- Body of an oil-filled thruster motor. It holds the stator and joins the two end housings.
- Datum: the front end face. The rear housing's face lies at 180 mm.
- Stator: 150 mm outside, bonded in, from 40 to 120. Its winding head, 142 mm across, stands 10 mm out behind it.
- Each housing enters by 25 mm: first a 152.3 mm collar 12.5 long, then a 149.95 mm spigot with a 3 mm O-ring, 19 from the end face.
- Three M5 threads in each collar, 9 from the end face and 120° apart, take countersunk screws.
- A split clamp of 165.1 mm bore grips the outside from 61 to 125.
- Motor torque 50 N·m at peak. The oil stays within 0.3 bar of the sea.
- Sea water outside, to 6,000 m. Seven a year.

With oil inside at sea pressure, this is a housing and not a pressure vessel. That allows a wall of 7.5 mm round the stator. The case is turned in two chuckings from 6061 tube, whose own wall must be thicker than the 10.55 mm left at the ledge, and anodised against sea water. The clamp sets the outside at 165.1 mm.

The bore is 150.05 mm, a close fit for bonding the stator. Behind it the bore narrows to 144 mm. This ledge stops the stator at the right depth and still clears the winding head.

The O-rings must not scrape over the screw holes. Each mouth is therefore opened to 152.4 mm for 13 mm, past the holes, and a 3 mm cone then squeezes the ring into the bore. The stator slides in through the front mouth.

Six countersunk holes keep the screw heads out of the water's way. The stator's torque goes through the bond and the case to the clamp, so the screws don't carry it.

CAD program (FreeCAD, mm):

```python
"""Thruster case. The front end face, the brief's datum, lies at z = -92 and the rear one at z = -272."""

import math
import FreeCAD as App
import Part
from FreeCAD import Vector


def sin(degrees):
    return math.sin(math.radians(degrees))


def cos(degrees):
    return math.cos(math.radians(degrees))


CLEARANCE = {3: 3.4, 4: 4.5, 5: 5.5, 6: 6.6, 8: 9, 10: 11, 12: 13.5, 16: 17.5}
LEAD_IN = 0.5
PLAY = 0.05  # of a slip fit; here it is added to the stator's diameter
MOTOR_D = 165.1
STATOR_D = 150
CASE_FRONT, CASE_REAR, SPIGOT, STACK_REAR = -92, -272, 25, -212
CASE_SCREW_INSET = 9
UP = Vector(0, 0, 1)


def eased(outline):
    """A turned outline (radius, z) with a lead-in chamfer on each outside square corner."""
    corners = [Vector(r, z, 0) for r, z in outline]
    points = []
    for before, corner, after in zip([corners[-1], *corners], corners, [*corners[1:], corners[0]]):
        into, onward = (corner - before).normalize(), (after - corner).normalize()
        if abs(into.dot(onward)) < 1e-6 and into.cross(onward).z > 0:
            points += [corner - into * LEAD_IN, corner + onward * LEAD_IN]
        else:
            points.append(corner)
    return [(p.x, p.y) for p in points]


def turn(outline):
    """Revolves an outline (radius, z), given anticlockwise, about z."""
    points = [Vector(r, 0, z) for r, z in eased(outline)]
    section = Part.Face(Part.makePolygon([*points, points[0]]))
    return section.revolve(Vector(0, 0, 0), UP, 360)


CASE_BORE = STATOR_D + PLAY
MOUTH_R, MOUTH_L, MOUTH_CONE = 76.2, 13, 3  # the case's mouths are wider than the O-rings as far as the screw holes, and then lead them in
CASE_SCREWS_Z = (CASE_FRONT - CASE_SCREW_INSET, CASE_REAR + CASE_SCREW_INSET)
CASE_SCREW_ANGLES, COUNTERSINK = (60, 180, 300), 11.8  # ISO 10642 M5
THRUSTER_CASE = [(MOUTH_R, CASE_REAR), (MOTOR_D / 2, CASE_REAR), (MOTOR_D / 2, CASE_FRONT), (MOUTH_R, CASE_FRONT), (MOUTH_R, CASE_FRONT - MOUTH_L), (CASE_BORE / 2, CASE_FRONT - MOUTH_L - MOUTH_CONE),
                 (CASE_BORE / 2, STACK_REAR), (72, STACK_REAR), (72, CASE_REAR + SPIGOT + 1), (CASE_BORE / 2, CASE_REAR + SPIGOT + 1), (CASE_BORE / 2, CASE_REAR + MOUTH_L + MOUTH_CONE), (MOUTH_R, CASE_REAR + MOUTH_L)]

OVERCUT = 1  # the cutters run this far out of the case

case = turn(THRUSTER_CASE)
for z in CASE_SCREWS_Z:
    for a in CASE_SCREW_ANGLES:
        outward = Vector(cos(a), sin(a), 0)
        place = outward * (MOTOR_D / 2) + UP * z
        case = case.cut(Part.makeCylinder(CLEARANCE[5] / 2, 10 + OVERCUT, place - outward * 10, outward))
        sink = COUNTERSINK / 2 + OVERCUT
        case = case.cut(Part.makeCone(0, sink, sink, place - outward * (COUNTERSINK / 2), outward))

result = case
Part.show(result)
```
